- Joins an electronics tray to the rear door of an underwater hull, so that both draw out as one.
- Datum: the door's inner face, the tray's underside (level with the hull axis) and the centre plane; mm.
- Door: two M4 threads, 16 to each side and 6 below the tray, 12 deep. Its rim surrounds the bracket at 44 radius for the first 20.
- Tray: four M3 screws from above, 33 to each side, at 26 and 38 ahead of the door.
- An M10 depth sensor ends flush with the door's face 10 below the tray, on the centre plane, with a 2.5 mm lead. Other leads rise through a window in the tray, 27 to each side and from 38 to 58 ahead of the door.
- Three nuts stand on the door's face, 16 across flats and 4 high: one on the centre plane, 10 above the tray's underside, and two 22 below it, 23 to each side.
- Held out by the door on a bench, tray and contents weigh 0.74 kg, centred about 140 ahead.
- Dry. Two a year.

The bench case sets the load: 7.3 N × 0.14 m is about 1 N m. The bracket pivots on its lower edge, 6 mm below the door screws, so they share 170 N, little for two M4.

A U shape in plan answers the rest. An 8 mm base bolts to the door, and two arms 10 mm wide reach 43 mm forward under the tray's screws, leaving the middle open for leads. Two screws per arm, 12 mm apart, resist the tray's droop.

It is 12 mm high and 76 mm wide, so its lower corners lie at 40 mm radius, inside the door's rim. That height also fits between the door's nuts: however they are turned, their corners stay 0.8 mm clear above and below. An eight-sided arch through the base clears the sensor's end and its lead.

Printed in PETG with the tray face up, the holes for the heat-set inserts stand open at the top, 4 mm across and 7.5 mm deep.

The part in build123d (millimetres):

```python
"""Tray bracket."""

from build123d import *

DOME_SEAT = -45
DOME_RING_FLOOR = 5
HULL_FRONT = DOME_SEAT + DOME_RING_FLOOR
HULL_L = 280
HULL_END = HULL_FRONT + HULL_L
CLOSURE_FLANGE = 8
CLOSURE_PLATE = 24
CLOSURE_IN = HULL_END + CLOSURE_FLANGE - CLOSURE_PLATE
SENSOR_PORT = (0, -10)
PORT_THREAD = 10
EDGE = 0.5
BRACKET_H, BRACKET_BASE, BRACKET_ARM_W, BRACKET_REACH = 12, 8, 10, 43
BRACKET_BOLT_X = 16
BRACKET_SCREW_X = 33
BRACKET_SCREW_PITCH = 12
BRACKET_SCREWS = [(x, CLOSURE_IN - BRACKET_REACH + BRACKET_ARM_W / 2 + y) for y in (0, BRACKET_SCREW_PITCH) for x in (-BRACKET_SCREW_X, BRACKET_SCREW_X)]
CLEAR = {3: 3.4, 3.5: 4, 4: 4.5, 6: 6.6}
INSERT_HOLE = {3: (4, 7.5), 4: (5, 8.5)}

with BuildPart() as bracket:
    with BuildSketch() as plan:
        Rectangle(2 * BRACKET_SCREW_X + BRACKET_ARM_W, BRACKET_REACH, align=(Align.CENTER, Align.MAX))
        with Locations((0, -BRACKET_BASE)):
            Rectangle(2 * BRACKET_SCREW_X - BRACKET_ARM_W, BRACKET_REACH, align=(Align.CENTER, Align.MAX), mode=Mode.SUBTRACT)
        fillet(plan.vertices(), 3)
    extrude(amount=-BRACKET_H)
    with BuildSketch(Plane.XZ):  # the arch over the depth sensor's end and its lead
        with Locations(SENSOR_PORT):
            RegularPolygon(PORT_THREAD / 2 + EDGE, 8, major_radius=False, rotation=22.5)
    extrude(amount=BRACKET_BASE, mode=Mode.SUBTRACT)
    with Locations(*[Location((x, 0, -BRACKET_H / 2), (90, 0, 0)) for x in (-BRACKET_BOLT_X, BRACKET_BOLT_X)]):
        Hole(CLEAR[4] / 2)
    with Locations(*[(x, y - CLOSURE_IN) for x, y in BRACKET_SCREWS]):
        Hole(INSERT_HOLE[3][0] / 2, INSERT_HOLE[3][1])

result = bracket.part
```
